Back wall of a benchtop coater's chassis; 300 a year. Datum: spindle axis on the bench; x right, y back, z up, mm. Outer face at y 123.5.

It stands on the tray (top z 20) over M5 screws at y 111, x -70/0/70. The hood's lip covers its outside above z 138, with M5 screws at (x,z) (±100,146); the deck's underside is z 158.5. One M5 screw comes through each housing side (inner faces x ±127) at y 41, z 127. The tray's side walls, x ±126, reach y 98 and z 42.

It carries, at (x,z): socket M16 (-100,58); fuse holder M12 (-62,58); hose union M14 (105,42); snap-in rocker 13 x 19.2 (-85,105); 60 mm intake fan (65,90), M4 on 50 pitch; liquid trap with fittings 15 across corners at (-41,112), (-19,112), and M4 at (-30,102), (-30,122).

Hands push plugs and hoses here. Solvent may splash it, and fingers must not reach the fan.

One folded sheet can be the wall, its own foot and both side fixings. I use 1.5 mm 304, which needs no coating against solvent, laser cut and bent with 3 mm outside radii. The foot is bent first, then the wings.

The foot runs forward to y 101 over the tray screws. The wings reach y 29, rising over the tray's walls, and end in rounded ears round the side screws. Their outer faces lie at x ±126.5, so each screw only springs its wing out by 0.5 mm. The two wings also brace the wall against pushes on the plugs. All M5 points get holes for self-clinching nuts, as 1.5 mm is too thin for a thread.

Round connectors have 0.3 mm of play. The trap's fittings pass through 16 mm holes. In front of the fan are seven slots of 4 x 54 mm with 2 mm bars between them, which let the air in and keep fingers out. The top edge stops at z 156, 2.5 mm under the deck.

The part in FreeCAD (millimetres):

```python
"""Rear panel. Stands on its foot; its two wings take the housing's side screws."""

import math

import FreeCAD as App
import Part
from FreeCAD import Vector

CLEAR = {3: 3.4, 4: 4.5, 5: 5.5, 6: 6.6}  # ISO 273 medium
CLINCH = {5: (6.4, 8.7, 2), 6: (8.7, 11, 4)}  # self-clinching nuts: hole, body, height
WIDTH = 260
FLOOR_Z = 20
BACK_Y = 125
SHEET, SIDE_T = 1.5, 3
INSIDE_X = WIDTH / 2 - SIDE_T
FOLD_R = 3
SIDE_SCREW_Y, SIDE_SCREW_Z = 41, 127
LIP_SCREWS = [(x, 146) for x in (-100, 100)]  # x, z
TRAY_WALL_Z = 42
REAR_Y = BACK_Y - SHEET  # the rear panel's outer face
WING_PLAY = 0.5  # the side screws spring the wings out against the sides
REAR_X, REAR_TOP_Z = INSIDE_X - WING_PLAY, 156
REAR_FOOT_Y, REAR_FOOT_X = 101, 118
REAR_FOOT_SCREWS = [(x, 111) for x in (-70, 0, 70)]
WING_Z, WING_W, WING_EAR, WING_R = 25, 20, 12, 6
SOCKET_AT, FUSE_AT, ROCKER_AT = (-100, 58), (-62, 58), (-85, 105)  # x, z
SOCKET_THREAD, FUSE_THREAD, PORT_THREAD = 16, 12, 14
PANEL_PLAY = 0.3
ROCKER_HOLE = (13, 19.2)
FAN_X = 65
FAN_Z = 90
FAN_PITCH = 50
FAN_HOLES = [(x * FAN_PITCH / 2, z * FAN_PITCH / 2) for z in (-1, 1) for x in (-1, 1)]
VENT_W = 4
REAR_VENT_L, REAR_VENT_PITCH, REAR_VENT_COUNT = 54, 6, 7
VACUUM_X = 105
VACUUM_PORT_Z = 42
TRAP_X = -30
TRAP_Z = 112
TRAP_PORT_HOLE = 16
TRAP_PORTS = (-11, 11)
TRAP_SCREWS = (-10, 10)


def outline(corners):
    """A polygon of corners (x, y, z) or (x, y, z, radius)."""
    points = [Vector(*corner[:3]) for corner in corners]
    bends = []
    for i, corner in enumerate(corners):
        point = points[i]
        if len(corner) == 3:
            bends.append([point])
            continue
        radius = corner[3]
        before = (points[i - 1] - point).normalize()
        after = (points[(i + 1) % len(points)] - point).normalize()
        half = before.getAngle(after) / 2
        start = point + before * (radius / math.tan(half))
        middle = point + (before + after).normalize() * (radius / math.sin(half) - radius)
        end = point + after * (radius / math.tan(half))
        bends.append([start, middle, end])
    edges = []
    for bend, following in zip(bends, bends[1:] + bends[:1]):
        if len(bend) == 3:
            edges.append(Part.Arc(*bend).toShape())
        edges.append(Part.makeLine(bend[-1], following[0]))
    return Part.Face(Part.Wire(edges))


def rear_hole(x, z, diameter):
    """A cutter for a round hole through the rear wall."""
    return Part.makeCylinder(diameter / 2, 3 * SHEET, Vector(x, BACK_Y, z), Vector(0, -1, 0))


def rear_vent(x, z):
    """A cutter for an upright slot through the rear wall."""
    r = VENT_W / 2
    low, high = z - REAR_VENT_L / 2 + r, z + REAR_VENT_L / 2 - r
    a, b = Vector(x + r, BACK_Y, low), Vector(x + r, BACK_Y, high)
    c, d = Vector(x - r, BACK_Y, high), Vector(x - r, BACK_Y, low)
    wire = Part.Wire([
        Part.makeLine(a, b),
        Part.Arc(b, Vector(x, BACK_Y, high + r), c).toShape(),
        Part.makeLine(c, d),
        Part.Arc(d, Vector(x, BACK_Y, low - r), a).toShape(),
    ])
    return Part.Face(wire).extrude(Vector(0, -3 * SHEET, 0))


ear_y = SIDE_SCREW_Y - WING_EAR
inner_x, inner_y, inner_r = REAR_X - SHEET, REAR_Y - SHEET, FOLD_R - SHEET

# rear wall and wings
plan = [
    (REAR_X, ear_y, WING_Z),
    (REAR_X, REAR_Y, WING_Z, FOLD_R),
    (-REAR_X, REAR_Y, WING_Z, FOLD_R),
    (-REAR_X, ear_y, WING_Z),
    (-inner_x, ear_y, WING_Z),
    (-inner_x, inner_y, WING_Z, inner_r),
    (inner_x, inner_y, WING_Z, inner_r),
    (inner_x, ear_y, WING_Z),
]
panel = outline(plan).extrude(Vector(0, 0, REAR_TOP_Z - WING_Z))
wing = [
    (-WIDTH / 2, BACK_Y, WING_Z),
    (-WIDTH / 2, BACK_Y, REAR_TOP_Z),
    (-WIDTH / 2, REAR_Y - WING_W, REAR_TOP_Z),
    (-WIDTH / 2, ear_y, SIDE_SCREW_Z + WING_EAR, WING_R),
    (-WIDTH / 2, ear_y, SIDE_SCREW_Z - WING_EAR, WING_R),
    (-WIDTH / 2, REAR_Y - WING_W, TRAY_WALL_Z + WING_W),
    (-WIDTH / 2, REAR_Y - WING_W, WING_Z),
]
panel = panel.common(outline(wing).extrude(Vector(WIDTH, 0, 0)))

# foot
foot = [
    (-REAR_FOOT_X, REAR_FOOT_Y, FLOOR_Z),
    (-REAR_FOOT_X, REAR_Y, FLOOR_Z, FOLD_R),
    (-REAR_FOOT_X, REAR_Y, WING_Z),
    (-REAR_FOOT_X, inner_y, WING_Z),
    (-REAR_FOOT_X, inner_y, FLOOR_Z + SHEET, inner_r),
    (-REAR_FOOT_X, REAR_FOOT_Y, FLOOR_Z + SHEET),
]
panel = panel.fuse(outline(foot).extrude(Vector(2 * REAR_FOOT_X, 0, 0))).removeSplitter()

# openings in the rear wall
cuts = []
for (x, z), thread in ((SOCKET_AT, SOCKET_THREAD), (FUSE_AT, FUSE_THREAD), ((VACUUM_X, VACUUM_PORT_Z), PORT_THREAD)):
    cuts.append(rear_hole(x, z, thread + PANEL_PLAY))
rocker_w, rocker_h = ROCKER_HOLE
rocker_corner = Vector(ROCKER_AT[0] - rocker_w / 2, BACK_Y - 3 * SHEET, ROCKER_AT[1] - rocker_h / 2)
cuts.append(Part.makeBox(rocker_w, 3 * SHEET, rocker_h, rocker_corner))
cuts += [rear_hole(x, z, CLINCH[5][0]) for x, z in LIP_SCREWS]
cuts += [rear_hole(TRAP_X + x, TRAP_Z, TRAP_PORT_HOLE) for x in TRAP_PORTS]
cuts += [rear_hole(TRAP_X, TRAP_Z + z, CLEAR[4]) for z in TRAP_SCREWS]
for i in range(REAR_VENT_COUNT):  # also the fan's finger guard
    cuts.append(rear_vent(FAN_X + (i - (REAR_VENT_COUNT - 1) / 2) * REAR_VENT_PITCH, FAN_Z))
cuts += [rear_hole(FAN_X + x, FAN_Z + z, CLEAR[4]) for x, z in FAN_HOLES]

# clinch nuts in the wings and the foot
side_start = Vector(-WIDTH / 2, SIDE_SCREW_Y, SIDE_SCREW_Z)
cuts.append(Part.makeCylinder(CLINCH[5][0] / 2, WIDTH, side_start, Vector(1, 0, 0)))
for x, y in REAR_FOOT_SCREWS:
    cuts.append(Part.makeCylinder(CLINCH[5][0] / 2, 3 * SHEET, Vector(x, y, FLOOR_Z - SHEET)))

result = panel.cut(cuts)
Part.show(result)
```
